Above the right wall of a breaker's cradle, a post carries one end of the control connectors' plate. It also takes a stay from the switchboard.

Datum: the inside corner between the wall and its rear flange, at the height of the flange's M8 bolt. Sizes run inward, forward and up.

- Rear flange: M8 bolt 15 mm inward. The flange ends 12 mm up; its bend has a 3 mm inside radius.
- Wall: M6 screw 17 mm forward, 1 mm up.
- Connector plate: rear face 32 mm forward; M5 screws 10 mm inward, 55 and 69 mm up, driven from the front. An M4 clinch nut, 7.9 mm across, stands 2 mm out of the rear face, 8 mm inward and 85 mm up.
- Stay: M10, 24 mm inward, 59 mm up. Its pad lies behind the post, 11 to 36 mm inward and 48 to 78 mm up.
- A terminal housing ends 11 mm below the datum.
- Load: half of about 1.5 kg of plate and control gear, and the stay.
- Yearly need: 1,500.

Three faces are wanted: one against the rear flange, one against the wall, and one 32 mm further forward for the plate. A channel section has exactly these, so the post is 3 mm DC01 sheet, laser cut and folded twice.

- **Foot.** The channel nests in the cradle's corner and is held in two directions, by M8 through the rear flange and M6 through the web. Its 6 mm outside bend radius clears the corner's 3 mm radius.
- **Height, 90 mm.** It starts 10 mm below the M8 bolt, just above the terminal housing, and ends 80 mm above the bolt, past the stay pad. This leaves 85 - 7.9 / 2 - 80 = 1.05 mm under the plate's M4 nut; a post 1 mm higher would leave only 0.05 mm, less than laser cutting holds. The rear flange, which stops at 79 mm over the pad, is still 1 mm past it.
- **Rear flange.** It widens to 38 mm so that it backs the whole pad, which is welded on around the 11 mm stay hole. A 10 mm hole would leave the M10 bolt no clearance. The pad's own hole is still 10 mm; its designer is asked to open it to 11 mm as well, before pads are made.
- **Front flange, 14.5 mm wide.** Its two M5 holes are tapped, so the plate goes on from the front with no nut to hold inside the channel. The sheet gives 3 / 0.8 = 3.75 turns.

Post and pad are zinc plated together after welding.

CAD program (build123d, mm):

```python
"""Upright right. The brief's datum lies at x 161, y 3, z 280; inward is -x, forward +y, up +z."""

import math
from build123d import *

def polar(centre, radius, angle):
    return (centre[0] + radius * math.cos(math.radians(angle)), centre[1] + radius * math.sin(math.radians(angle)))


def heading(a, b):
    return math.degrees(math.atan2(b[1] - a[1], b[0] - a[0]))


def grid(us, vs):
    return [(u, v) for u in us for v in vs]


def both(size):
    return (-size, size)


LEFT, RIGHT = HANDS = (-1, 1)
SHEET = 3
WALL_X = 161  # inner face
FLANGE_BOLT_X = 146
UPRIGHT_BOLT_Z = 280
UPRIGHT_TOP, STAY = 360, (137, 339)  # the top stays 1 below the connector plate's M4 nut
UPRIGHT_SCREW = (20, 281)
CROSS_PLATE_Y = 35
CROSS_PLATE_SCREWS = grid(both(151), (335, 349))
CUT = Mode.SUBTRACT
X, Y, Z = Vector(1, 0, 0), Vector(0, 1, 0), Vector(0, 0, 1)
AXES = {"x": X, "y": Y, "z": Z}
VIEWS = {"x": Plane.YZ, "y": Plane.XZ, "z": Plane.XY}


def view(axis, level):
    """The sketch plane square to an axis."""
    return Plane(AXES[axis] * level, VIEWS[axis].x_dir, VIEWS[axis].z_dir)


def outline(*corners):
    """A polygon; a third number rounds that corner."""
    if sum(a[0] * b[1] - a[1] * b[0] for a, b in zip(corners, corners[1:] + corners[:1])) < 0:
        corners = corners[::-1]
    with BuildSketch() as sketch:
        Polygon(*[c[:2] for c in corners], align=None)
        for radius in sorted({c[2] for c in corners if len(c) > 2}):
            fillet([sketch.vertices().sort_by_distance((*c[:2], 0))[0] for c in corners if c[2:] == (radius,)], radius)
    return sketch.sketch


def discs(points, d):
    with BuildSketch() as sketch:
        with Locations(*points):
            Circle(d / 2)
    return sketch.sketch


def folded(t, *path, radius=None):
    """The section of a sheet bent along its middle line; the inside radius is one thickness unless given."""
    radius = radius or t
    ways = [heading(a, b) for a, b in zip(path, path[1:])]
    sides = {1: [], -1: []}
    for point, before, after in zip(path, ways[:1] + ways, ways + ways[-1:]):
        turn = (after - before + 180) % 360 - 180
        for side, corners in sides.items():
            corner = polar(point, t / 2 / math.cos(math.radians(turn / 2)), before + turn / 2 + side * 90)
            corners.append((*corner, radius if turn * side > 0 else radius + t) if turn else corner)
    return outline(*sides[-1], *sides[1][::-1])


def handed(hand, *points):
    return [(hand * p[0], *p[1:]) for p in points]


def prism(axis, start, end, sketch, mode=Mode.ADD):
    extrude(view(axis, min(start, end)) * sketch, abs(end - start), dir=AXES[axis], mode=mode)


def holes(axis, start, end, points, d):
    prism(axis, start, end, discs(points, d), CUT)


hand = RIGHT

web, rear, front, foot = WALL_X - SHEET / 2, 1.5 * SHEET, CROSS_PLATE_Y - SHEET / 2, 270
with BuildPart() as part:
    prism("z", foot, UPRIGHT_TOP, folded(SHEET, *handed(hand, (153, rear), (web, rear), (web, front), (146.5, front))))
    prism("y", SHEET, 2 * SHEET, outline(*handed(hand, (154, foot), (133, foot), (133, 283), (123, 298), (123, 328), (125, 330), (125, 354),
                                                 (129, 359), (149, 359), (152, UPRIGHT_TOP), (154, UPRIGHT_TOP))))
    holes("y", SHEET, 2 * SHEET, [(hand * FLANGE_BOLT_X, UPRIGHT_BOLT_Z)], 9)
    holes("y", SHEET, 2 * SHEET, handed(hand, STAY), 11)  # clears M10
    holes("y", CROSS_PLATE_Y - SHEET, CROSS_PLATE_Y, CROSS_PLATE_SCREWS, 5)
    holes("x", hand * (WALL_X - SHEET), hand * WALL_X, [UPRIGHT_SCREW], 6.6)

result = part.part
```
